- Roof of a closed load box on a vehicle; keeps out dust and coolant mist (IP54).
- Datum: middle of the box, top face of the roof.
- Side walls, 2.28 mm steel, stand with their inner faces at x = ±741.72 and end flush with the top.
- End flanges, 10 mm thick, have their inner faces at y = ±1,070.
- Three flat bars run across underneath, at y = -635, 0 and 635.
- Four steel blocks, 40 mm square, are welded to bars and walls under the roof, centred at x = ±721.7, y = ±658. Each takes an M12 eye bolt from above to lift the box, about 350 kg; the blocks carry that load.
- Nothing may stand above the top face. Nobody walks on it.
- 50 a year.

The bars and blocks do the carrying, so the roof is only a skin. What sets its gauge is sag between the bars. At 2.28 mm, S235 weighs 175 N/m², and a strip spanning 635 mm freely sags 1.8 mm under it; welded to the bars it will sag less. The sheet adds 57 kg to the box, so I go no thicker.

It is one laser-cut piece, 2,139 x 1,482.4 mm, that drops between side walls and flanges and ends flush with both. The opening is 2,140 x 1,483.4 mm. A sheet of that size would fill it with no gap at all, and being cut slightly large, or walls pulled slightly inward, would keep it out. So I leave 0.5 mm a side, which the welds close. A single sheet has no seam across it, and the welds round its edge seal the box as well.

Four 13.5 mm holes lie over the blocks. They are clearance for M12, so the eye bolts pull on the blocks and not on the skin, and with the bolts out nothing stands above the roof. No weld joins the blocks to the roof itself, so whether mist creeps in at these holes is to be tested. The blocks are tapped through these holes after welding, which keeps thread and hole in line.

The part in FreeCAD (millimetres):

```python
"""Box roof. Its length, the brief's y, lies along X here; its underside is z = 0 and its top face z = 2.28."""

import FreeCAD as App
import Part
from FreeCAD import Vector

THIN = 2.28
SKIN = THIN  # roof and sides of the box
CLEAR = {3: 3.4, 4: 4.5, 5: 5.5, 6: 6.6, 8: 9, 10: 11, 12: 13.5}  # ISO 273 medium


def grid(xs, ys):
    return [(x, y) for y in ys for x in xs]


def row(count, pitch):
    return [(k - (count - 1) / 2) * pitch for k in range(count)]


def both(size):
    return -size, size


BOX_W = 1488
BOX_L = 2140  # between the flanges
BOX_INSIDE = BOX_W - 2 * SKIN
ROOF_GAP = 0.5  # on each side, so that the sheet drops in; the welds close it
SKID_L = BOX_L - 40
PALLET_W = 800
PALLET_PLAY = 15
PALLET_Y = SKID_L / 2 - PALLET_PLAY - PALLET_W / 2
RIB_YS, RIB_H, RIB_T = row(3, PALLET_Y), 40, 6  # the flat bars under the roof; the outer two stand over the middles of the two pallets in the box
LIFTING_SPOTS = grid(both((BOX_INSIDE - RIB_H) / 2), both(RIB_YS[-1] + (RIB_T + RIB_H) / 2))


def holes(spots, diameter):
    return [Part.makeCylinder(diameter / 2, SKIN, Vector(x, y, 0)) for x, y in spots]


length = BOX_L - 2 * ROOF_GAP
width = BOX_INSIDE - 2 * ROOF_GAP
plate = Part.makeBox(length, width, SKIN, Vector(-length / 2, -width / 2, 0))
plate = plate.cut(holes([(y, x) for x, y in LIFTING_SPOTS], CLEAR[12]))

result = plate
Part.show(result)
```
